- A travelling carriage in an instrument head needs a support for the moving end of its cable chain.
- Origin: the axis of the arm that the carriage holds; x right, y rearward, z up, in mm. The carriage's front face is y 26, and reaches from x -22 to 10 below the arm.
- It offers two M3 threads in that face, at x -15 and 3, z -27.
- The chain's end bracket, 28 x 13, hangs with its top at z -38, centred on x -6, y 14. It has two M3 threads 18 apart along x.
- Leads up to 3.2 thick rise through the bracket's middle and go on to the carriage.
- Allow 10 N of chain weight and drag.
- Dry indoor air with some acid vapour; 1,000 a year.

The bracket hangs level and the threads are in an upright face, so one square bend joins them. I cut it by laser from 1.5 mm steel, fold it once and powder-coat it against the vapour.

The shelf is 32 mm long, as wide as the carriage's face there. It runs 19 mm forward and its flange rises 17 mm. With 10 N about 11 mm from the flange, the bend sees 110 N mm on a section modulus of 12 mm³, or 9 MPa, so it needs no gusset.

All four screw holes are 3.4 mm and lie clear of the bend, so folding doesn't stretch them. A 9 mm hole between the chain's screws lets the leads come straight up.

CAD program (CadQuery, mm):

```python
"""Shelf."""

import cadquery as cq

CLEAR = {3: 3.4, 4: 4.5, 5: 5.5, 6: 6.6}
FLOOR_FRONT = 7
CARRIAGE_X = (-22, 46)
CARRIAGE_FRONT = 26
LUG_X = 10
SHELF_SCREWS = [(-15, -27), (3, -27)]
SHELF_T = 1.5
SHELF_LOW = -38
SHELF_TOP = -21
CHAIN_Y = 14
CHAIN_PITCH = 18
CHAIN_MOVING_X = -6

CHAIN_SCREWS = (-CHAIN_PITCH / 2, CHAIN_PITCH / 2)


def elbow(corner, along, up, leg, rise, thickness, x, length):
    """A sheet with one square bend, extruded from x: from its outer corner, leg one way and rise the other."""
    (a, b), t = corner, thickness
    middle = x + length / 2
    outer = cq.selectors.NearestToPointSelector((middle, a, b))
    inner = cq.selectors.NearestToPointSelector((middle, a + along * t, b + up * t))
    return (
        cq.Workplane("YZ", origin=(x, 0, 0))
        .polyline([(a + along * u, b + up * v) for u, v in ((0, 0), (leg, 0), (leg, t), (t, t), (t, rise), (0, rise))])
        .close()
        .extrude(length)
        .edges("|X").edges(outer).fillet(2 * t)
        .edges("|X").edges(inner).fillet(t)
    )


shelf = elbow(
    (CARRIAGE_FRONT, SHELF_LOW), -1, 1, CARRIAGE_FRONT - FLOOR_FRONT, SHELF_TOP - SHELF_LOW, SHELF_T,
    CARRIAGE_X[0], LUG_X - CARRIAGE_X[0],
)
shelf = shelf.cut(
    cq.Workplane("XZ", origin=(0, CARRIAGE_FRONT, 0))
    .pushPoints(SHELF_SCREWS)
    .circle(CLEAR[3] / 2)
    .extrude(SHELF_T)
)
floor = cq.Workplane("XY", origin=(CHAIN_MOVING_X, CHAIN_Y, SHELF_LOW))
shelf = shelf.cut(floor.pushPoints([(x, 0) for x in CHAIN_SCREWS]).circle(CLEAR[3] / 2).extrude(SHELF_T))
shelf = shelf.cut(floor.circle(9 / 2).extrude(SHELF_T))  # the leads come up here

result = shelf
```
